Between a left prosthetic socket and the steel plate under it lies a wedge-shaped gap. It needs a light body that passes 770 N in compression and gives the casting tape outside a smooth surface.

Datum: the centre of the plate's underside; x inward, y back, z up.

- Plate: 48 mm square with R7 corners, 7 mm high, its top rising at 32° from y = 2.7.
- Four 8 mm spacers at x = ±10, y = ±10, upright from z = 7 into the socket.
- Socket: its axis starts at x = −1, y = −55, z = −5 and leans 18° back and 5° inward. Along the axis it is 54 mm round at 24 mm, 86 wide and 91 deep (53 of it behind the axis) at 37, 112 by 120 (72 behind) at 66, and 122 by 129 (77 behind) at 96.
- Lock: 50 mm round on the same axis, from 0 to 24 mm; it must stay removable.
- Five a year, each to another wearer's cast.

Every wearer's gap is different and doubly curved, so I print the filler in PA12 powder, which needs neither tool nor supports. The stress is low: 770 N over the 1770 mm² of plate that the opening and the holes leave is about 0.4 MPa.

The outside starts as a rounded rectangle round the plate and swells upward until it runs out on the socket's back, so the tape lies without a step. The inside is cut to its neighbours, with 0.2 mm of room for adhesive at the socket and round the plate's edge. The plate is let in, with at least 2.2 mm of nylon along its sides and about 0.8 mm at the tightest corner.

Four holes of 8.2 mm pass the spacers, so the screws' preload stays in steel. A 55 mm clearance round the lock lets it come out. Toward the lock the wall over the plate would thin to nothing; I cut a 38 mm wide opening there instead of leaving a fragile edge.

The model, in FreeCAD:

```python
"""Left filler. The origin is the knee's centre, 20 mm behind the brief's datum and 63 mm below it; x points outward here, y back and z up."""

import math
import FreeCAD as App
import Part
from FreeCAD import Vector

LOCK_AT = {"Right": (-9, -78, 51), "Left": (1, -75, 58)}  # where the socket's axis starts, from the knee's centre
SOCKET_TILT = {"Right": (-12, 0), "Left": (-18, -5)}  # flexion and abduction built into the socket
LOAD_LINE = -20  # the plate's centre stands this far ahead of the knee's axis, so that weight holds the knee straight
UPPER_TOP = 46
FOUR_HOLE_W = 48
FOUR_HOLE_R = 7
FOUR_HOLE_Z = (13, 17)
ANCHOR_T = 7
ANCHOR_MOUTH = (38, 7.5, 25)
ANCHOR_X, ANCHOR_ROWS = 10, {"Front": (-10, 15, 25), "Rear": (10, 25, 35)}  # four M5 from below: each pair's y, and the lengths of its sleeves and screws
ANCHOR_SLEEVE = (5.2, 8)
ANCHOR_PLAY = 0.2
ANCHOR_RAMP, ANCHOR_BEVEL = (2.7, 32), (6, 1.5)  # where the ramp starts, and its slope; the front edge clears the socket's end
LOCK_D = (46, 50)
LOCK_H = 24
SOCKET_PLAY = 0.2
SOCKET_ROWS = {  # z, x from, x to, front, back, fullness
    "Right": [(LOCK_H, -27, 27, -27, 27, 2), (30, -33, 37, -33, 41, 2), (37, -39, 47, -38, 55, 2), (48, -45, 55, -44, 67, 2), (66, -52, 62, -48, 75, 2),
              (96, -62, 67, -53, 80, 2), (140, -68, 70, -58, 82, 2), (280, -77, 79, -67, 91, 2)],
    "Left": [(LOCK_H, -27, 27, -27, 27, 2), (30, -35, 35, -33, 41, 2), (37, -43, 43, -38, 53, 2), (48, -50, 50, -44, 64, 2), (66, -56, 56, -48, 72, 2),
             (96, -61, 61, -52, 77, 2), (140, -64, 63, -54, 80, 2), (280, -73, 71, -63, 89, 2)]}
FILLER_ROWS = {  # from the knee's centre
    "Right": [(63, -29, 28, -47, 9, 4), (74, -37, 31, -50, 16, 3), (92, -47, 37, -60, 21, 2.3), (135, -52, 34, -66, 18, 2)],
    "Left": [(63, -35, 28, -47, 9, 4), (77, -45, 31, -50, 17, 3), (92, -53, 34, -56, 23, 2.4), (115, -56, 36, -62, 26, 2.2), (170, -54, 34, -56, 26, 2)]}
FOUR_HOLE_FACE = UPPER_TOP + FOUR_HOLE_Z[1]


def polar(r, turn):
    return r * math.cos(math.radians(turn)), r * math.sin(math.radians(turn))


def evenly(count):
    return [360 * k / count for k in range(count)]


def socket_on_knee(side):
    flexion, abduction = SOCKET_TILT[side]
    return App.Placement(Vector(*LOCK_AT[side]), App.Rotation(Vector(1, 0, 0), flexion) * App.Rotation(Vector(0, 1, 0), abduction))


def blend(rows, at):
    """The row between the given ones, on curves that never overshoot them."""
    steps = [b[0] - a[0] for a, b in zip(rows, rows[1:])]
    rates = [[(v - u) / h for u, v in zip(a, b)] for a, b, h in zip(rows, rows[1:], steps)]
    slopes = [rates[0], *([2 * p * q / (p + q) if p * q > 0 else 0 for p, q in zip(a, b)] for a, b in zip(rates, rates[1:])), rates[-1]]
    k = min(max(sum(row[0] <= at for row in rows) - 1, 0), len(steps) - 1)
    t, h = (at - rows[k][0]) / steps[k], steps[k]
    return [(1 + 2 * t) * (1 - t) ** 2 * a + t * (1 - t) ** 2 * h * p + t * t * (3 - 2 * t) * b + t * t * (t - 1) * h * q
            for a, b, p, q in zip(rows[k], rows[k + 1], slopes[k], slopes[k + 1])]


def oval(turn, fullness):
    u, v = polar(1, turn)
    r = (abs(u) ** fullness + abs(v) ** fullness) ** (1 / fullness)
    return u / r, v / r


def skin(outlines, turns):
    knots = [*turns, turns[0] + 360]
    wires = []
    for points in outlines:
        curve = Part.BSplineCurve()
        curve.interpolate(Points=points, PeriodicFlag=True, Parameters=knots)
        wires.append(Part.Wire([curve.toShape()]))
    return Part.makeLoft(wires, True, False, False, 8)


def offset_row(rows, z, grow):
    """The four sides at one height, each offset square to its own line."""
    near = [(out, blend(rows, z + up)) for out, up in (polar(grow, turn) for turn in range(-90, 91, 3))]
    return [way * (max if grow > 0 else min)(way * row[i] + out for out, row in near) for i, way in ((1, -1), (2, 1), (3, -1), (4, 1))]


def bulb(rows, grow=0.0):
    """A smooth upright body through rows, grown or shrunk by a wall."""
    outlines, turns, start = [], evenly(16), rows[0][0]
    for z in (start + (rows[-1][0] - start) * (k / 18) ** 1.7 for k in range(19)):  # closer where it bends most
        (x0, x1, y0, y1), fullness = offset_row(rows, z, grow), blend(rows, z)[5]
        outlines.append([Vector((x0 + x1 - v * (x1 - x0)) / 2, (y0 + y1 + u * (y1 - y0)) / 2, z) for u, v in (oval(turn, fullness) for turn in turns)])
    return skin(outlines, turns)


def four_hole_block(play=0.0):
    width = FOUR_HOLE_W + 2 * play
    block = Part.makeBox(width, width, FOUR_HOLE_W, Vector(-width / 2, -width / 2, 0))
    return block.makeFillet(FOUR_HOLE_R + play, [e for e in block.Edges if e.BoundBox.ZLength > 1])


def anchor_seats(row):
    """Where the sleeves stand on the plate, from the knee's centre."""
    return [Vector(x, LOAD_LINE + ANCHOR_ROWS[row][0], FOUR_HOLE_FACE + ANCHOR_T) for x in (-ANCHOR_X, ANCHOR_X)]


def anchor_block(play=0.0):
    """A four-hole plate whose back rises in a ramp under the socket's round end."""
    (foot, lean), back = ANCHOR_RAMP, FOUR_HOLE_W / 2 + 1
    rise = math.tan(math.radians(lean))
    side = [(-back, 0), (back, 0), (back, ANCHOR_T + (back - foot) * rise), (foot, ANCHOR_T),
            (ANCHOR_BEVEL[0] - back, ANCHOR_T), (-back, ANCHOR_T - ANCHOR_BEVEL[1]), (-back, 0)]
    block = Part.Face(Part.makePolygon([Vector(-back, y, z) for y, z in side])).extrude(Vector(2 * back, 0, 0))
    ramp_foot = [e for e in block.Edges if e.CenterOfMass.distanceToPoint(Vector(0, foot, ANCHOR_T)) < 0.01]
    return block.makeFillet(3, ramp_foot).common(four_hole_block(play))


def sleeve_holes():
    """The holes for the anchor screws' sleeves, from the plate up into the socket."""
    return [Part.makeCylinder((ANCHOR_SLEEVE[1] + ANCHOR_PLAY) / 2, length, seat)
            for row, (_, length, _) in ANCHOR_ROWS.items() for seat in anchor_seats(row)]


side = "Left"

on_knee = socket_on_knee(side).toMatrix()
socket = bulb(SOCKET_ROWS[side], SOCKET_PLAY).transformed(on_knee)
lock = Part.makeCylinder(LOCK_D[1] / 2 + 2.5, LOCK_H + 3).transformed(on_knee)
anchor = anchor_block(0.2).translated(Vector(0, LOAD_LINE, FOUR_HOLE_FACE))
# open toward the lock, where it would run out to nothing
mouth = Part.makeBox(ANCHOR_MOUTH[0], 2 * ANCHOR_MOUTH[1], ANCHOR_MOUTH[2],
                     Vector(-ANCHOR_MOUTH[0] / 2, LOAD_LINE - FOUR_HOLE_W / 2 - ANCHOR_MOUTH[1], FOUR_HOLE_FACE))

filler = bulb(FILLER_ROWS[side])
for tool in [socket, lock, anchor, mouth, *sleeve_holes()]:
    filler = filler.cut(tool)

result = filler
Part.show(result)
```
